A chair caster is pushed by hand into a plain socket and must stay there when the chair is lifted. Only this part holds it.

- It sits in a groove round an 11 mm steel stem. The groove's floor is 8.2 mm across, it is 2 mm wide, and its upper edge is 5 mm below the stem's tip.
- Both groove walls are solid, and the part is fitted last.
- The socket is 11.1 mm in bore, or up to 11.3 mm when worn, with a chamfered mouth.
- Hold against a pull of 22 N.
- Let the caster go in with a push of 200 N or less, and come out again with a firm pull.
- It must survive repeated fitting without losing its grip.
- Dry indoor air, possibly traces of oil.
- Quantity: 1,000,000 a year.

Between the groove's floor and the socket there is (11.1 - 8.2) / 2 = 1.45 mm, so 1.4 mm round spring wire just fits when closed. Round wire also rides over the socket's mouth without a formed lead-in.

The ring is 11.5 mm across when free. The socket squeezes it by 0.4 mm, and friction does the holding: an estimated 43 N at a friction of 0.2 and 26 N at 0.12, with about 160 N to push in. A worn, oily socket may bring the hold down to 13 N, below the target; more spring would cost fitting force.

It snaps on from the side. A split of 116 degrees leaves 7.4 mm between the ends, so they open only 0.8 mm to pass the 8.2 mm floor. The remaining 244 degrees reach well past half way round and keep it on.

Wire bending suits the quantity. The ring is zinc plated, then baked to drive out hydrogen.

The model, in OpenSCAD:

```openscad
// Grip ring. Open ring of spring wire, free of the socket; its split faces +x.

$fn = 96;

RING_WIRE = 1.4;
RING_D = 11.5;  // the socket closes it to 11.1, and its friction there holds the caster
RING_SPLIT = 116;
RING_R = (RING_D - RING_WIRE) / 2;

module ring() {
    rotate([0, 0, RING_SPLIT / 2])
        rotate_extrude(angle = 360 - RING_SPLIT)
            translate([RING_R, 0])
                circle(d = RING_WIRE);
}

ring();
```
